- Lower insulator of an outdoor 12 kV pole: stands on an earthed box, carries the interrupter's housing, and leads 630 A out to the rear.
- Datum: pole axis, box top.
- Box: four M10 on an 84 mm square; gasket 1.7 mm when squeezed.
- Housing: seam at 241 mm, five M8 on a 119 mm circle (first one in front), socket 98.4 mm. Seals: O-ring 93 x 3 in the socket, 3 mm square cord on 137 mm in the seam.
- To be enclosed: copper seat 44 wide, 230 to 256 high, 16 to 38 behind the axis; 20 mm conductor from it to the rear, at 243.
- The seat's top stays bare: the interrupter's flexible link is screwed on there, and needs 76 mm across, round the axis, from 256 up.
- A silicone sleeve, bore 27, is bonded on from 78 to 108 behind the axis.
- A rod with 42 mm sheds moves 9 mm along the axis.
- Line, 530 up and 77 forward: 500 N forward, 250 sideways, 300 down.
- Rain, pollution; creepage from seam to box 372 mm.
- 4,500 a year.

Seat, conductor and four threaded inserts have to sit in one void-free insulator, so I cast it in epoxy, gelled under pressure round them.

The body is 92 mm across. Its bore narrows from 72 to 56 mm, so the core draws downward and the rod's sheds stay clear. Just above the foot the line's pull gives 291 N m/52,100 mm³ = 5.6 MPa.

The bare surface from seam to box measures about 290 mm. Five sheds, 127 and 115 mm across, take up some of that length at their roots, and so add 3 x 29 + 2 x 18 = 123 mm. That makes about 410 mm; a gusset or a bolt's head shortens it by some 15 mm, which still leaves more than 372 mm.

The conductor leaves only 2 mm above the seam's level. The seam therefore arches over the outlet, on flanks 30° from vertical, so that the collar's bolts squeeze the cord there too. Three gussets brace the collar from below.

The 155 mm foot has four pockets between its inserts, which keep the resin's thickness even. The inserts stand out by 1.7 mm: they bear on the box, and the gasket can't be crushed.

The part in CadQuery (millimetres):

```python
"""Pillar. Its axis is z, the rear is +y, and z = 0 lies 210 mm below the box's top."""

from math import cos, radians, sin, tan
import cadquery as cq


def polar(r, angle, at=(0, 0)):
    return (at[0] + r * cos(radians(angle)), at[1] + r * sin(radians(angle)))


BOX_TOP = 210
GASKET_GAP = 1.7
SHED_PITCH = 22.6
COLLAR_D, COLLAR_LOW, COLLAR_SEAM, COLLAR_TOP = 146, 433, 451, 494
PILLAR_D, PILLAR_SHEDS, PILLAR_SHED_TOP = 92, (127, 115, 127, 115, 127), 375.5
PILLAR_FOOT_D, PILLAR_FOOT_TOP, PILLAR_Z = 155, 252, BOX_TOP + GASKET_GAP
COLLAR_BOLTS = [polar(59.5, 270 + 72 * k) for k in range(5)]
FOOT_BOLT = 42
FOOT_BOLTS = [(a * FOOT_BOLT, b * FOOT_BOLT) for a in (-1, 1) for b in (-1, 1)]
PILLAR_BORE = (72, 56)
CHAMBER_D = 80
CHAMBER_LOW = 462
SPIGOT_D = 98
SPIGOT_TOP = 480
SPIGOT_SEAL = 474
GUSSETS, GUSSET_OUT, GUSSET_H, GUSSET_T, RESIN_DRAFT = (0, 90, 180), 22, 28, 10, 2  # along the mould's pull, and in its parting
FOOT_POCKET_R, FOOT_POCKET_W, FOOT_POCKET_ARC, FOOT_POCKET_H = 55, 22, 36, 30  # cored between the inserts, for an even wall
SEAM_GASKET_D, SEAM_GASKET, SEAM_GROOVE = 137, 3, (4.5, 2.4)  # a square cord; its groove, wide and deep
INSERT_M10 = (10, 17, 29)
INSERT_WAIST = (0.4, 0.7)
CONDUCTOR_Z = 453
CONDUCTOR_D = 20
OUTLET_D = 34
SADDLE_FLANK = 30
SLEEVE_FROM, NOSE_D, NOSE_TO = 78, 27, 108  # the sleeve is bonded over the outlet's primed nose
SEAT_LOW = 440
SEAT_TOP = 466
SEAT_TO = 38
FOIL_W = 44


def outline(points):
    """A closed polygon on XZ; a third number rounds that corner (not the first one)."""
    wire = cq.Workplane("XZ").moveTo(*points[0][:2])
    for before, point, after in zip(points, points[1:], [*points[2:], points[0]]):
        if len(point) == 2:
            wire = wire.lineTo(*point)
            continue
        corner, radius = cq.Vector(*point[:2]), point[2]
        back = (cq.Vector(*before[:2]) - corner).normalized()
        ahead = (cq.Vector(*after[:2]) - corner).normalized()
        half = back.getAngle(ahead) / 2
        start = corner + back * (radius / tan(half))
        middle = corner + (back + ahead).normalized() * (radius / sin(half) - radius)
        end = corner + ahead * (radius / tan(half))
        wire = wire.lineTo(start.x, start.y).threePointArc((middle.x, middle.y), (end.x, end.y))
    return wire.close()


def turned(points):
    """Revolves the (r, z) outline about z."""
    return outline(points).revolve(360, (0, 0), (0, 1))


def ring(d, bore, low, high):
    return cq.Workplane("XY", origin=(0, 0, low)).circle(d / 2).circle(bore / 2).extrude(high - low)


def drill(d, depth, z, places):
    """Cylinders that stand at z."""
    return cq.Workplane("XY", origin=(0, 0, z)).pushPoints(places).circle(d / 2).extrude(depth)


def outlet(d, start, end):
    """A cylinder along the conductor, between two y."""
    return cq.Workplane("XZ", origin=(0, start, CONDUCTOR_Z)).circle(d / 2).extrude(start - end)


def sheds(core_d, diameters, top, pitch, rise=4.0, under=1.8):
    """The (r, z) corners of a row of sheds, from the lowest up."""
    points = []
    for k, d in reversed(list(enumerate(diameters))):
        z = top - k * pitch
        points += [(core_d / 2, z - under, 1.5), (d / 2, z - 1, 0.9), (d / 2, z + 1, 0.9), (core_d / 2, z + 1 + rise * (d - core_d) / (max(diameters) - core_d), 2)]
    return points


def saddle(grow):
    """The collar's seam rises over the side outlet, on flanks that lean so that the bolts squeeze the gasket there too."""
    r, low = OUTLET_D / 2 + grow, COLLAR_SEAM - SEAM_GASKET - 1
    apex = CONDUCTOR_Z + r / sin(radians(SADDLE_FLANK))
    half = (apex - low) * tan(radians(SADDLE_FLANK))
    hump = outline([(-half, low), (half, low), (0, apex, r)]).extrude(-COLLAR_D)
    return hump.intersect(ring(COLLAR_D, CHAMBER_D + 4, low, apex))


def below_seam(grow):
    disc = drill(COLLAR_D + 2, COLLAR_SEAM + grow - COLLAR_LOW, COLLAR_LOW, [(0, 0)])
    return disc.union(saddle(grow))


def seam_band(wide, low, high):
    """A ring that follows the collar's seam, between two distances from it."""
    band = below_seam(high).cut(below_seam(low))
    return band.intersect(ring(SEAM_GASKET_D + wide, SEAM_GASKET_D - wide, COLLAR_LOW, COLLAR_TOP))


r, foot, collar, spigot = PILLAR_D / 2, PILLAR_FOOT_D / 2, COLLAR_D / 2, SPIGOT_D / 2
pillar = turned([
    (PILLAR_BORE[0] / 2, PILLAR_Z), (foot, PILLAR_Z, 1.5), (foot, PILLAR_FOOT_TOP, 7), (r, PILLAR_FOOT_TOP + 5, 4),
    *sheds(PILLAR_D, PILLAR_SHEDS, PILLAR_SHED_TOP, SHED_PITCH),
    (r, COLLAR_LOW, 2), (collar, COLLAR_LOW, 2), (collar, COLLAR_SEAM, 0.9), (spigot, COLLAR_SEAM),
    (spigot, SPIGOT_SEAL - 2), (spigot - 2.2, SPIGOT_SEAL - 2), (spigot - 2.2, SPIGOT_SEAL + 2), (spigot, SPIGOT_SEAL + 2),
    (spigot, SPIGOT_TOP, 1.5), (CHAMBER_D / 2, SPIGOT_TOP), (CHAMBER_D / 2, CHAMBER_LOW), (PILLAR_BORE[1] / 2, CHAMBER_LOW),
])

# Gussets under the collar
thick = GUSSET_T / 2
thin = thick - (GUSSET_OUT + 6) * tan(radians(RESIN_DRAFT))
gusset = (
    cq.Workplane("XY", origin=(0, 0, COLLAR_LOW))
    .polyline([(r - 3, -thick), (r + GUSSET_OUT + 3, -thin), (r + GUSSET_OUT + 3, thin), (r - 3, thick)])
    .close()
    .extrude(-GUSSET_H)
    .intersect(turned([(r - 2, COLLAR_LOW - GUSSET_H), (r + GUSSET_OUT, COLLAR_LOW), (r - 2, COLLAR_LOW)]))
)
for angle in GUSSETS:
    pillar = pillar.union(gusset.rotate((0, 0, 0), (0, 0, 1), angle))

# Side outlet, and the seam's groove over it
pillar = (
    pillar.union(saddle(0))
    .union(outlet(OUTLET_D, spigot, SLEEVE_FROM))
    .union(outlet(NOSE_D, SLEEVE_FROM, NOSE_TO))
    .cut(seam_band(SEAM_GROOVE[0], -SEAM_GROOVE[1], 1))
)

# Foot pockets
inner, outer = FOOT_POCKET_R - FOOT_POCKET_W / 2, FOOT_POCKET_R + FOOT_POCKET_W / 2
end = FOOT_POCKET_ARC / 2
pocket = (
    cq.Workplane("XY", origin=(0, 0, PILLAR_Z))
    .moveTo(*polar(outer, -end))
    .threePointArc((outer, 0), polar(outer, end))
    .threePointArc(polar(FOOT_POCKET_W / 2, end + 90, polar(FOOT_POCKET_R, end)), polar(inner, end))
    .threePointArc((inner, 0), polar(inner, -end))
    .threePointArc(polar(FOOT_POCKET_W / 2, -end - 90, polar(FOOT_POCKET_R, -end)), polar(outer, -end))
    .close()
    .extrude(FOOT_POCKET_H, taper=RESIN_DRAFT)
    .faces(">Z")
    .edges()
    .fillet(4)
)
for k in range(len(FOOT_BOLTS)):
    pillar = pillar.cut(pocket.rotate((0, 0, 0), (0, 0, 1), 360 / len(FOOT_BOLTS) * k))

# Collar bolts, the conductor's seat and its way out
pillar = (
    pillar.cut(drill(9, COLLAR_SEAM - COLLAR_LOW, COLLAR_LOW, COLLAR_BOLTS))
    .cut(cq.Workplane("XY", origin=(0, 0, SEAT_LOW)).box(FOIL_W, SEAT_TO, SEAT_TOP - SEAT_LOW, centered=(True, False, False)))
    .cut(outlet(CONDUCTOR_D, 0, NOSE_TO))
)

# Rooms for the waisted foot inserts
_, insert_d, length = INSERT_M10
waist_low, waist_top = [share * length for share in INSERT_WAIST]
pillar = (
    pillar.cut(drill(insert_d, waist_low, BOX_TOP, FOOT_BOLTS))
    .cut(drill(insert_d - 2, length, BOX_TOP, FOOT_BOLTS))
    .cut(drill(insert_d, length - waist_top, BOX_TOP + waist_top, FOOT_BOLTS))
)

result = pillar
```
